A folding mast on a solar toy has a hollow link, split lengthwise, and this is its right half; the link joins two 3.0 mm bars, 24 mm apart, that clip in from its two ends and must turn stiffly. From the first bar's axis, the left half's 1.6 mm pegs, 2.4 long, stand on the centre line at 5.4 and 18.6 mm, with up to 0.11 mm of scatter in their spacing, and two 0.6 mm leads must enter and leave between the bars, through the side that is on top as the toy stands. Cheeks of the neighbours leave 5.1 mm beside the seam, the two halves together hold 20 g at up to 45 mm from the first bar, about 9 N mm, and 200,000 a year are needed.

The half is 5.0 mm deep, 0.1 clear of the cheeks, and 6.4 high. Each end has a C-clip that opens outward: a 2.9 mm bore sprung on the 3.0 bar, with a 2.7 throat that keeps it on. A slit 2.3 wide, which ends 3.7 behind each bar's axis and so about 2.25 behind the bore, leaves arms about 2 mm thick that bend. The friction, estimated at about 22 N mm for both halves, has to be tested against the 9 needed.

Between the clips a channel 3.6 deep and 4.2 wide carries the leads. Two notches 1.2 deep open it to the top.

Two tight sockets could not take the pegs' scatter. The first is 0.02 under its peg and locates the halves. The second is 1.8 mm, which leaves 0.1 all round, and grips by three crush ribs alone.

ABS suits the sprung clips, and everything draws straight out of the seam or the outside, the notches too, as they are open at the seam.

CAD program (build123d, mm):

```python
"""Long mast right. Drawn upside down: -z is its top as the toy stands."""

import math
from build123d import *

WALL = 1.4
DRAFT = 1.0
RIB_DRAFT = 0.6
PLAY = 0.2  # running fits, on the diameter
TIGHT = 0.1  # how far a clip is sprung open on its bar
SOCKET_GRIP, CRUSH = 0.02, 0.2  # a socket's bore is this much under its peg, and the tips of its three ribs this much, on the diameter
BARB = 0.2  # a clip's throat is this much narrower than its bore
LEAD = 0.3  # lead-in of pegs and sockets
PEG_LENGTH = 2.4
LEAD_D = 0.6
LEAD_GAP = 3.0
MAST_BAR_D, MAST_HALF, MAST_THICK, MAST_END = 3.0, 5.0, 6.4, 2.6
LONG_MAST = 24.0
MAST_PEG_D, MAST_PEG_AT, MAST_CHANNEL_AT = 1.6, 5.4, 7.0
MAST_SLIT = (3.7, 2.3)  # length, from the bar's axis, and width of the slit behind each clip
SIDE = Plane.YZ


def slope(degrees):
    return math.tan(math.radians(degrees))


def polar(radius, degrees, centre=(0, 0)):
    return centre[0] + radius * math.cos(math.radians(degrees)), centre[1] + radius * math.sin(math.radians(degrees))


def rectangle(u0, u1, v0, v1, radius=0):
    return [(u0, v0, radius), (u1, v0, radius), (u1, v1, radius), (u0, v1, radius)]


def centred(size, at=(0, 0), radius=0):
    return rectangle(at[0] - size[0] / 2, at[0] + size[0] / 2, at[1] - size[1] / 2, at[1] + size[1] / 2, radius)


def turned_by(points, degrees, to=(0, 0)):
    c, s = math.cos(math.radians(degrees)), math.sin(math.radians(degrees))
    return [(to[0] + c * u - s * v, to[1] + s * u + c * v, *rest) for u, v, *rest in points]


def inset(points, by):
    """The outline with its edges moved inward, all by one amount or each by its own; corner radii follow."""
    corners = [Vector(p[0], p[1]) for p in points]
    by = by if isinstance(by, list) else [by] * len(points)
    hand = math.copysign(1, sum(a.cross(b).Z for a, b in zip(corners, corners[1:] + corners[:1])))
    moved = []
    for k, corner in enumerate(corners):
        a, b = (corner - corners[k - 1]).normalized(), (corners[(k + 1) % len(corners)] - corner).normalized()
        sine = a.cross(b).Z * hand
        spot = corner + (b * by[k - 1] - a * by[k]) / sine
        radius = points[k][2] if len(points[k]) > 2 else 0
        moved.append((spot.X, spot.Y, radius and max(radius - math.copysign(1, sine) * min(by[k - 1], by[k]), 0.25)))
    return moved


def outline(points, plane, height=0.0):
    """A sketch through points (u, v) or (u, v, corner radius), at that height above the plane."""
    corners, turns = [plane.from_local_coords((p[0], p[1], height)) for p in points], []
    for k, corner in enumerate(corners):
        a, b = (corners[k - 1] - corner).normalized(), (corners[(k + 1) % len(corners)] - corner).normalized()
        radius, half = points[k][2] if len(points[k]) > 2 else 0, math.acos(a.dot(b)) / 2
        reach = radius / math.tan(half)
        turns.append((corner + a * reach, corner + (a + b).normalized() * (radius / math.sin(half) - radius), corner + b * reach))
    edges = []
    for turn, following in zip(turns, turns[1:] + turns[:1]):
        if (turn[0] - turn[2]).length > 1e-6:
            edges.append(Edge.make_three_point_arc(*turn))
        edges.append(Edge.make_line(turn[2], following[0]))
    return Face(Wire(edges))


def pad(points, start, end, plane=SIDE, draft=0.0, bevel=0.0, mode=Mode.ADD):
    """Extrudes an outline from start to end, narrowing by the draft; bevel breaks the far edge, all round or edge by edge."""
    if not draft and not bevel:
        return extrude(outline(points, plane, start), amount=end - start, dir=plane.z_dir, mode=mode)
    deep = max(bevel) if isinstance(bevel, list) else bevel
    shoulder = end - math.copysign(deep, end - start)
    narrow = inset(points, abs(shoulder - start) * slope(draft))
    sections = [outline(points, plane, start), outline(narrow, plane, shoulder)]
    if deep:
        sections.append(outline(inset(narrow, bevel), plane, end))
    return loft(sections, ruled=True, mode=mode)


def lathe(profile, at=(0, 0), plane=SIDE, mode=Mode.ADD):
    """Revolves a profile of (radius, height) about the plane's normal through at."""
    centre = plane.from_local_coords(at)
    return revolve(outline(profile, Plane(centre, plane.x_dir, -plane.y_dir)), Axis(centre, plane.z_dir), mode=mode)


def peg(at, d, start, end, plane=SIDE, draft=0.0, lead=0.0, mode=Mode.ADD):
    """A round peg of diameter d at its free end, with a lead-in there."""
    way, r = math.copysign(1, end - start), d / 2
    tip = [(r, end - way * lead), (r - lead, end)] if lead else [(r, end)]
    return lathe([(0, start), (r + abs(end - start) * slope(draft), start), *tip, (0, end)], at, plane, mode)


def hole(at, d, mouth, floor, plane=SIDE, draft=0.0, lead=0.0):
    """A round hole of diameter d at its floor, with a lead-in at its mouth."""
    way, wide = math.copysign(1, floor - mouth), d / 2 + abs(floor - mouth) * slope(draft)
    rim = [(wide + lead, mouth), (wide, mouth + way * lead)] if lead else [(wide, mouth)]
    return lathe([(0, mouth), *rim, (d / 2, floor), (0, floor)], at, plane, Mode.SUBTRACT)


def slot(at, length, width, degrees=0):
    """The outline of a round-ended slot."""
    return turned_by(centred((length, width), radius=width / 2 - 0.05), degrees, at)


def clip(at, bar, degrees, reach, slit, start, end, plane=SIDE, tight=TIGHT, draft=0.0):
    """Cuts a C-clip that is sprung on its bar; the mouth opens toward degrees and flares out to reach, and a slit (length, width) runs back from its middle."""
    half, neck, (length, width) = (bar - tight - BARB) / 2, 0.25 * bar, slit
    mouth = [(0, -half), (neck, -half), (reach + 0.2, -half - LEAD), (reach + 0.2, half + LEAD), (neck, half), (0, half)]
    hole(at, bar - tight, start, end, plane)
    pad(turned_by(mouth, degrees, at), start, end, plane, mode=Mode.SUBTRACT)
    pad(turned_by(slot((-length / 2, 0), length, width), degrees, at), start, end, plane, draft=-draft, mode=Mode.SUBTRACT)


def crush_rib(at, degrees):
    """The section of a sharp rib whose tip is at a point, with its root toward degrees."""
    return turned_by([(0, 0), (0.4, -0.23), (0.4, 0.23)], degrees, at)


def socket(at, d, mouth, floor, plane=SIDE, room=-SOCKET_GRIP):
    """A bore for a peg of diameter d. Its ribs are crushed by the peg, so it still grips at the loose end of the moulding tolerance, or with room round the peg."""
    way, r = math.copysign(1, floor - mouth), (d + room) / 2
    with BuildPart(mode=Mode.PRIVATE) as bore:
        lathe([(0, mouth), (r + LEAD, mouth), (r, mouth + way * LEAD), (r, floor), (0, floor)], at, plane)
        for degrees in (30, 150, 270):
            pad(crush_rib(polar((d - CRUSH) / 2, degrees, at), degrees), mouth + way * LEAD, floor, plane, mode=Mode.SUBTRACT)
    add(bore.part, mode=Mode.SUBTRACT)


def lead_notches(length):
    """The leads' ways into a mast link and out of it."""
    first, last = MAST_CHANNEL_AT, length - MAST_CHANNEL_AT
    gap = min(LEAD_GAP, last - first)
    return [rectangle(first, first + gap, 0, -MAST_THICK if length == LONG_MAST else MAST_THICK), rectangle(last - gap, last, 0, -MAST_THICK)]


def mast_half(length, pegs):
    """The half toward +x, from its first bar along y to its second; the leads run in its channel."""
    half, channel = MAST_THICK / 2, (MAST_CHANNEL_AT, length - MAST_CHANNEL_AT)
    with BuildPart() as link:
        pad(rectangle(-MAST_END, length + MAST_END, -half, half, 1.2), 0, MAST_HALF, draft=DRAFT, bevel=0.4)
        pad(rectangle(*channel, 1.1 - half, half - 1.1), 0, MAST_HALF - WALL, draft=DRAFT, mode=Mode.SUBTRACT)
        pad(slot((length / 2, 0), length - 2 * MAST_CHANNEL_AT + 4, 2.2), MAST_HALF - 0.3, MAST_HALF, mode=Mode.SUBTRACT)
        for notch in lead_notches(length):
            pad(notch, 0, 2 * LEAD_D, mode=Mode.SUBTRACT)
        for y, way in ((0, 180), (length, 0)):
            clip((y, 0), MAST_BAR_D, way, MAST_END, MAST_SLIT, 0, MAST_HALF, draft=RIB_DRAFT)
        for y, room in ((MAST_PEG_AT, -SOCKET_GRIP), (length - MAST_PEG_AT, PLAY)):  # the second socket grips by its ribs alone
            if pegs:
                peg((y, 0), MAST_PEG_D, 0, -PEG_LENGTH, lead=LEAD)
            else:
                socket((y, 0), MAST_PEG_D, 0, PEG_LENGTH + 0.4, room=room)
    return link.part


part = mast_half(LONG_MAST, False)

with BuildPart() as other:
    mirror(part, about=Plane.YZ)

result = other.part
```
